Job: the turning half of a hose swivel on a robot's lid, carrying a long arm that keeps the hose clear of the tracks. It stands in rain and spray. One per robot, 200 a year.

Heights count from the fixed base's top; the fixed spindle has spanner flats up to height 3, which must stay reachable. Two 6805 bearings (37 mm outside) lie at 4 to 11 and 36 to 43. A brass union, 35 mm across, starts at 49 and must turn with the sleeve without being loaded sideways; it has a slot 5 wide and 3 deep, from its lower edge up to 55.5, on the arm's side, and its hose port is centred at 76.

The arm is a 20 mm square tube, rising 5°, whose upright root meets the sleeve 23.5 mm from the axis at height 29.5. Inside its root is a 17 mm square stub, held by one M6 screw along the arm's axis. The hose pulls down with 30 N, 611 mm from that root.

It is a round part with two accurate seats, so I turn it from 6061 bar, 52 mm across and from height 3.5 to 58, and anodise it. Between the seats the bore narrows to 31 mm, which gives each bearing's outer ring a shoulder 3 mm wide.

The arm sits in a milled flat 20.7 mm high. The lips above and below stop it twisting. The root moment is 30 × 0.611 = 18 N m; with the stub's lower edge 8.5 mm from the screw, that is 2.2 kN in the M6. The wall there gives it 8 mm of thread.

Around the union the bore is 39 mm, so 2 mm stays free all round. An M4 screw at height 52 has its tip loose in the union's slot and only turns it. Rain will run into that gap, so a 4 mm drain leaves over the arm, level with the upper bearing's top.

CAD program (build123d, mm):

```python
"""Swivel sleeve."""

from collections import namedtuple
from build123d import *

PITCH = {3: 0.5, 4: 0.7, 5: 0.8, 6: 1, 8: 1.25, 10: 1.5}
BEARINGS = {6001: (12, 17.1, 28, 8), 6201: (12, 18.4, 32, 10), 6804: (20, 23.8, 32, 7), 6805: (25, 28.8, 37, 7), 6900: (10, 13.8, 22, 6)}  # sealed (2RS): bore, inner ring, outside, width
LEAD_IN = 0.5
TIGHT = 0.01
POST_COLLAR = (28, 4)
SLEEVE_D, SLEEVE_Z, SLEEVE_WAIST, SLEEVE_MOUTH, UPPER_BEARING = 52, (3.5, 58), 31, (46, 3), 36
DRAIN_D = 4  # over the arm, level with the upper bearing's top
UNION_SCREW_Z = 52
ARM_ROOT = 23.5
ARM_Z = 29.5
ARM_RISE = 5
ARM_SEAT = 20.7
X = Vector(1, 0, 0)
Bore = namedtuple("Bore", "at along d depth thread thread_depth pitch", defaults=(0, 0, 0))


def outline(points, radius=0):
    with BuildSketch() as sketch:
        Polygon(*[tuple(p)[:2] for p in points], align=None)
        if radius:
            fillet(sketch.vertices(), radius)
    return sketch.sketch


def half_section(*points):
    """(radius, z) corners of a round piece."""
    return Plane.XZ * outline(points)


def tapped(at, along, size, depth, through=False, pitch=None):
    """A tapped hole; a blind one is drilled three pitches deeper."""
    pitch = pitch or PITCH[size]
    return Bore(at, along, round((size - pitch) * 20) / 20, depth if through else depth + 3 * pitch, size, depth, pitch)


def cut(bores):
    """Cuts holes in the piece that is being built; each starts a little outside its face."""
    tools = []
    for bore in bores:
        start = Plane(Vector(bore.at) - Vector(bore.along) * LEAD_IN, z_dir=bore.along)
        tools.append(Solid.make_cylinder(bore.d / 2, bore.depth + LEAD_IN, start))
        if bore.thread:
            tools.append(Solid.make_cylinder(bore.thread / 2, bore.thread_depth + LEAD_IN, start))
    add(tools, mode=Mode.SUBTRACT)


def block(x, y, z, mode=Mode.ADD):
    """A box between two values on each axis."""
    with Locations((sum(x) / 2, sum(y) / 2, sum(z) / 2)):
        Box(abs(x[1] - x[0]), abs(y[1] - y[0]), abs(z[1] - z[0]), mode=mode)


def stepped(*steps):
    """Corners of a shaft from (diameter, from, to) steps, with a lead-in at both ends and on the edge of every real shoulder."""
    corners = []
    for k, (d, a, b) in enumerate(steps):
        rises, falls = k == 0 or steps[k - 1][0] < d - 1.5, k == len(steps) - 1 or steps[k + 1][0] < d - 1.5
        corners += [(d / 2 - LEAD_IN, a), (d / 2, a + LEAD_IN)] if rises else [(d / 2, a)]
        corners += [(d / 2, b - LEAD_IN), (d / 2 - LEAD_IN, b)] if falls else [(d / 2, b)]
    return corners


SLEEVE_SEAT_R, LOWER_SEAT = (BEARINGS[6805][2] - TIGHT) / 2, POST_COLLAR[1] + BEARINGS[6805][3]
SLEEVE_LINE = stepped((SLEEVE_D, *SLEEVE_Z))
SLEEVE_BORE = [(SLEEVE_SEAT_R + LEAD_IN, SLEEVE_Z[0]), (SLEEVE_SEAT_R, SLEEVE_Z[0] + LEAD_IN), (SLEEVE_SEAT_R, LOWER_SEAT), (SLEEVE_WAIST / 2, LOWER_SEAT),
               (SLEEVE_WAIST / 2, UPPER_BEARING), (SLEEVE_SEAT_R, UPPER_BEARING), (SLEEVE_SEAT_R, UPPER_BEARING + 8), (SLEEVE_SEAT_R + 1, UPPER_BEARING + 10),
               (SLEEVE_SEAT_R + 1, SLEEVE_Z[1] - SLEEVE_MOUTH[1]), (SLEEVE_MOUTH[0] / 2, SLEEVE_Z[1] - SLEEVE_MOUTH[1]), (SLEEVE_MOUTH[0] / 2, SLEEVE_Z[1])]
ARM_WAY = X.rotate(Axis.Y, -ARM_RISE)
SLEEVE_HOLES = [tapped((ARM_ROOT, 0, ARM_Z), -ARM_WAY, 6, 9, through=True), tapped((SLEEVE_D / 2, 0, UNION_SCREW_Z), -X, 4, 7.5, through=True),
                Bore((SLEEVE_D / 2, 0, UPPER_BEARING + BEARINGS[6805][3] + DRAIN_D / 2 - LEAD_IN), -X, DRAIN_D, 8)]

with BuildPart() as part:
    revolve(half_section(*SLEEVE_LINE, *SLEEVE_BORE[::-1]), Axis.Z)
    block((ARM_ROOT, SLEEVE_D), (-SLEEVE_D, SLEEVE_D), (ARM_Z - ARM_SEAT / 2, ARM_Z + ARM_SEAT / 2), Mode.SUBTRACT)
    cut(SLEEVE_HOLES)

result = part.part
```
